Inside the side housing of a measuring machine, one panel holds the electrical and air units that a fitter must reach. It stands 14 mm off a granite side face, on M5 screws. Take as datum the granite's lower edge midway between those screws, which sit 225 mm to either side, 20 and 130 mm up. Along and up from there, the units' screws are: circuit board, M3, at -190 and -70, each -20 and 60 up; earth tag, M4, at -20, -20 up; safety relay, M4, at 40, -15 and 95 up; pressure switch at 90 and air valve at 160, both M4, 67 and 123 up. Together they weigh under 1 kg, and all must come off from the front, since the back can't be reached. Yearly need: 60.

Everything is screwed from the front, so each fixing needs its own thread in the panel. The load is under 10 N, and the thread sets the thickness. In 3 mm steel an M3 screw has six turns, enough to tap directly for the board. M4 would have only 4.3, so the seven M4 places get 5.5 mm holes for press nuts. These stand 3.6 mm out behind, well inside the 14 mm gap.

The panel is a flat laser-cut sheet of S235, 480 × 185, powder coated. It reaches 15 mm past the mounting screws at each end. It hangs 40 mm below the granite's edge, which leaves 20 mm of sheet under the lowest screws. Four 5.5 mm holes take the M5 screws, and the corners are rounded to 5 mm for the fitter's hands.

The part in OpenSCAD (millimetres):

```openscad
// Service panel. Its back is at x = 0; y runs along from midway between the mounting screws, and z up, with the granite's lower edge at z = 90.

$fn = 96;

SIDES = [-1, 1];

CLEARANCE = 5.5;  // M5
SHEET = 3;
PRESS_NUT = 5.5;  // M4
STANDOFF_THREAD = 3;  // M3
RELAY_SCREWS = [for (s = SIDES) [0, s * 55]];
LUG_SCREWS = [for (s = SIDES) [0, s * 28]];
JUNCTION_BOARD = [130, 90];
BOARD_INSET = 5;

SERVICE_L = 480;
SERVICE_Z = [50, 235];
CORNER_R = 5;

// Places on the panel, as [y, z]
SERVICE_SCREWS = [for (s = SIDES, z = [110, 220]) [s * 225, z]];
JUNCTION_AT = [-130, 110];
RELAY_AT = [40, 130];
VALVE_AT = [160, 185];
BEARING_SWITCH_AT = [90, 185];
BASE_EARTH_AT = [-20, 70];

function board_holes(size) =
    [for (s = SIDES, t = SIDES) [s * (size[0] / 2 - BOARD_INSET), t * (size[1] / 2 - BOARD_INSET)]];

module holes(d, points) {
    for (p = points)
        translate(p)
            circle(d = d);
}

// An outline with round corners.
module outline() {
    offset(r = CORNER_R)
        offset(delta = -CORNER_R)
            translate([-SERVICE_L / 2, SERVICE_Z[0]])
                square([SERVICE_L, SERVICE_Z[1] - SERVICE_Z[0]]);
}

// For press nuts, where the sheet is too thin for a thread.
module nut_holes() {
    for (place = [VALVE_AT, BEARING_SWITCH_AT])
        translate(place)
            holes(PRESS_NUT, LUG_SCREWS);
    translate(RELAY_AT)
        holes(PRESS_NUT, RELAY_SCREWS);
    holes(PRESS_NUT, [BASE_EARTH_AT]);
}

module panel() {
    rotate([90, 0, 90])
        linear_extrude(height = SHEET)
            difference() {
                outline();
                holes(CLEARANCE, SERVICE_SCREWS);
                nut_holes();
                translate(JUNCTION_AT)
                    holes(STANDOFF_THREAD, board_holes(JUNCTION_BOARD));
            }
}

panel();
```
